A small air cylinder in a robot tool changer is closed at each end by one of these; the same part serves both ends. Datum: the inner face, z = 0, outward positive.

- Seat in the cylinder: 33.6 mm bore from z 0 to 5.5. At z 0 it steps in to 32.8 mm, and at 5.5 a circlip for a 34 mm bore holds the part.
- It must seal 6 bar without turning or screwing.
- A bumper disc, 12 mm across and 4 thick, is glued in and must stand 1 mm proud of the inner face, to stop the piston.
- At one end a coil spring, 24 mm across and 24.5 when pressed, bears at z 2.5 with up to 53 N.
- 5 to 60 °C.
- 800 are needed a year.

At 6 bar the air pushes with 887 mm² × 0.6 = 532 N, and the spring adds 53. A plain disc behind the circlip carries that, so I turn it from 6061-T6 bar and anodise it.

It is 33.5 mm in diameter, 0.1 under its seat, and fills the 5.5 mm between step and circlip. A groove 30.1 mm across takes a 2 mm O-ring. The seat leaves the cord 1.75 mm, a squeeze of 12%.

The inner face has two shallow steps. The first, 25.5 mm across and 2.5 deep, centres the spring with room for it to widen. The second, 12.2 mm across, goes to 3 mm, so the 4 mm bumper stands 1 mm proud. That leaves 2.5 mm of metal at the centre, where the pressure causes about 34 MPa.

CAD program (CadQuery, mm):

```python
"""End plug."""

import cadquery as cq

GROOVE_W = 2.6  # for 2 mm cord
PLUG_D = 33.5
PLUG_T = 5.5
PLUG_EDGE = 0.2
PLUG_GROOVE_D = 30.1
BUMPER_SEAT_D = 12.2
BUMPER_SUNK = 3
SPRING_SEAT_D = 25.5
SPRING_IN_PLUG = 2.5

r, low, high, e = PLUG_D / 2, (PLUG_T - GROOVE_W) / 2, (PLUG_T + GROOVE_W) / 2, PLUG_EDGE
plug = (
    cq.Workplane("XZ")
    .polyline([
        (0, 0), (r - e, 0), (r, e), (r, low),
        (PLUG_GROOVE_D / 2, low), (PLUG_GROOVE_D / 2, high),
        (r, high), (r, PLUG_T), (0, PLUG_T),
    ])
    .close()
    .revolve(360, (0, 0), (0, 1))
    .cut(cq.Workplane("XY").circle(SPRING_SEAT_D / 2).extrude(SPRING_IN_PLUG))
    .cut(cq.Workplane("XY").circle(BUMPER_SEAT_D / 2).extrude(BUMPER_SUNK))
)

result = plug
```
